For a quick compression check the mechanic presses a rigid stem against an M14 spark plug hole, about 12.6 mm inside its thread. We need the soft end that seals there.

Sizes are from the stem's end. The stem is 11 mm across, with a shoulder at 16; from there a 7.5 mm neck runs to the end. The neck has a bead 8.7 across at about 10, sloping down toward the end. The end face is 6.7 across, with a valve inside that takes in the gas.

At 12 bar the hand pushes with 150 N, and the seal must not fold back or blow out. It must stay on the stem when pulled out of the hole, yet come off by hand so the valve can be changed. The hole may lie in a well 22 mm wide. Expect petrol, oil and warm metal.

Petrol and oil point to nitrile rubber. It is compression moulded in one piece and stripped off its core pin, which the small undercut for the bead allows.

Outside, it is 19.5 mm across, so it goes down the well, and 33 long. The front narrows in a gentle curve to a 10 mm tip, which enters the hole and wedges.

Inside, the bore copies the stem at 0.4 mm under its size, so the rubber grips all along and snaps behind the bead. Nothing is glued, and it can be pulled off for the valve.

The push goes through two steps in the bore, one on the stem's shoulder and one on its end. The steel neck runs to 3 mm from the tip. Where the hole's edge bears, the rubber therefore has metal behind it and only about 2.8 mm of wall, too little to fold. A 4 mm hole through the tip lets the gas in.

CAD program (CadQuery, mm):

```python
"""Cone. Its open end is at z = 0 and its tip at z = 33; the end of the stem inside it comes to z = 30.
The STEM outline is measured from the stem's other end, 147 mm away."""

import cadquery as cq

COUPLER_BORE = 8.5
PLUG_D = COUPLER_BORE - 0.1
PLUG_L = 19
PLUG_GROOVE_Z, PLUG_GROOVE_D, PLUG_GROOVE_W, PLUG_GROOVE_FLOOR = 12, 6.5, 3.5, 1.6
STEM_D = 11
CONE_D, CONE_L, CONE_STRAIGHT, CONE_TIP_D, CONE_Z = 19.5, 33, 20.5, 10, 117
CONE_R, CONE_BLEND, CONE_BORE = 1, 6, 4
STEM_L = 147
NECK_D = 7.5
NECK_Z = 131
BEAD_D, BEAD_Z, CONE_GRIP = 8.7, 137, 0.4  # the cone is stretched over a bead
PLUG_END = [(PLUG_D - 1, 0), (PLUG_D, 0.9), (PLUG_D, PLUG_GROOVE_Z - PLUG_GROOVE_W / 2), (PLUG_GROOVE_D, PLUG_GROOVE_Z - PLUG_GROOVE_FLOOR / 2),
            (PLUG_GROOVE_D, PLUG_GROOVE_Z + PLUG_GROOVE_FLOOR / 2), (PLUG_D, PLUG_GROOVE_Z + PLUG_GROOVE_W / 2), (PLUG_D, PLUG_L)]
STEM = PLUG_END + [(STEM_D - 1, PLUG_L), (STEM_D, PLUG_L + 0.5), (STEM_D, NECK_Z - 0.5), (STEM_D - 1, NECK_Z), (NECK_D, NECK_Z),
                   (NECK_D, BEAD_Z - 0.6), (BEAD_D, BEAD_Z), (BEAD_D, BEAD_Z + 0.4), (NECK_D, BEAD_Z + 2.5), (NECK_D, STEM_L - 0.4), (NECK_D - 0.8, STEM_L)]


def half_section(outline):
    """The face between a turned outline and the z axis."""
    points = [(0, outline[0][1])] + [(d / 2, z) for d, z in outline] + [(0, outline[-1][1])]
    return cq.Workplane("XZ").polyline(points).close()


def cone_form():
    outline = (
        cq.Workplane("XY")
        .moveTo(0, 0)
        .lineTo(CONE_D / 2, 0)
        .lineTo(CONE_D / 2, CONE_STRAIGHT)
        .sagittaArc((CONE_TIP_D / 2, CONE_L), 0.6)
        .lineTo(0, CONE_L)
        .close()
        .val()
    )
    section = (
        cq.Sketch()
        .face(outline)
        .vertices(cq.selectors.NearestToPointSelector((CONE_D / 2, CONE_STRAIGHT, 0)))
        .fillet(CONE_BLEND)
        .reset()
        .vertices("(<Y or >Y) exc <X")
        .fillet(CONE_R)
        .reset()
    )
    return cq.Workplane("XZ").placeSketch(section).revolve(360, (0, 0, 0), (0, 1, 0))


grip = [(STEM_D - CONE_GRIP, 0)] + [(d - CONE_GRIP, z - CONE_Z) for d, z in STEM if z > CONE_Z]
cone = (
    cone_form()
    .cut(half_section(grip).revolve(360, (0, 0, 0), (0, 1, 0)))
    .faces(">Z")
    .workplane(origin=(0, 0, 0))
    .hole(CONE_BORE)
)

result = cone
```
